- Carries and steps the turntable of a food machine. Datum: z 0 under the lower bearing, upward.
- Two 6002 bearings at z 0 to 9 and 19 to 28, pressed on. The spindle enters from below, through a 26 mm hole in a plate whose underside is at z -6.
- A 6 mm thick indexing wheel hangs below: bore 15, top face at z -22, three M4 screws and one 4 mm dowel on a 14 mm radius, the dowel midway between two screws.
- The table's hub, bore 15, fills z 28 to 47 and is held by a 3 mm cross pin at z 39.
- A hand nut, M8 from z 51 to 59, clamps the table with about 1.2 kN.
- Stepping takes about 3 N m, and 5.3 N m if the table jams in mid-step.
- Damp, some starch.
- 1,200 a year.

Everything on this part is round about one axis except a few holes, so it is turned from bar. Stainless 303 cuts freely and stands the damp.

The bearing seat is 15.005 mm and runs straight on through the hub to z 48. Below it a 19 mm shoulder backs the lower bearing's inner ring and still passes the plate's 26 mm hole.

The wheel needs a face to screw to: a flange 38 across and 6 thick, which leaves 3 mm of metal outside the M4 threads. A 14.96 mm register centres the wheel, and the dowel fixes its angle. If the dowel alone took the torque, it would see 5.3/0.014 = 380 N, or 30 MPa.

The M8 stud is cut on the same piece, with a 6.2 mm neck where the thread runs out. At 1.2 kN the neck carries 40 MPa. The cross hole and the flange's holes are drilled afterwards in a jig.

The model, in OpenSCAD:

```openscad
// Spindle. Here z = 0 is the floor under the machine; the brief's z 0, under the lower bearing, lies at z = 41.

$fn = 96;
eps = 0.01;

HUB_Z = 88;
GENEVA_Z = 13;
GENEVA_T = 6;
BRIDGE_Z = 35;
BRIDGE_T = 8;
WHEEL_SCREW_R = 14;
INDEX_DOWEL = 4;
DOWEL_GRIP = 0.02;
CROSS_PIN = 3;

WHEEL_SCREWS = [0, 120, 240];
WHEEL_DOWEL = 60;

BEARING_Z = BRIDGE_Z + BRIDGE_T - 2;
WHEEL_TOP = GENEVA_Z + GENEVA_T;
HUB_PIN_Z = HUB_Z - 8;

// Half the section: corners [radius, z].
SPINDLE = [
    [0, GENEVA_Z], [6.98, GENEVA_Z], [7.48, GENEVA_Z + 0.5], [7.48, WHEEL_TOP],
    [19, WHEEL_TOP], [19, WHEEL_TOP + 6], [9.5, WHEEL_TOP + 6],
    [9.5, BEARING_Z], [7.5025, BEARING_Z],
    [7.5025, HUB_Z + 1], [7, HUB_Z + 1.5], [3.1, HUB_Z + 1.5], [3.1, HUB_Z + 3.5],
    [4, HUB_Z + 3.5], [4, HUB_Z + 11.1], [3.1, HUB_Z + 12], [0, HUB_Z + 12]
];

module wheel_hole(angle, d) {
    rotate(angle)
        translate([WHEEL_SCREW_R, 0, WHEEL_TOP - eps])
            cylinder(d = d, h = 6 + 2 * eps);
}

module cross_hole(z, d = CROSS_PIN) {
    translate([0, 0, z])
        rotate([0, 90, 0])
            cylinder(d = d, h = 50, center = true);
}

difference() {
    rotate_extrude() polygon(SPINDLE);
    for (a = WHEEL_SCREWS) wheel_hole(a, 4);
    wheel_hole(WHEEL_DOWEL, INDEX_DOWEL - DOWEL_GRIP);  // clocks the Geneva wheel
    cross_hole(HUB_PIN_Z);
}
```
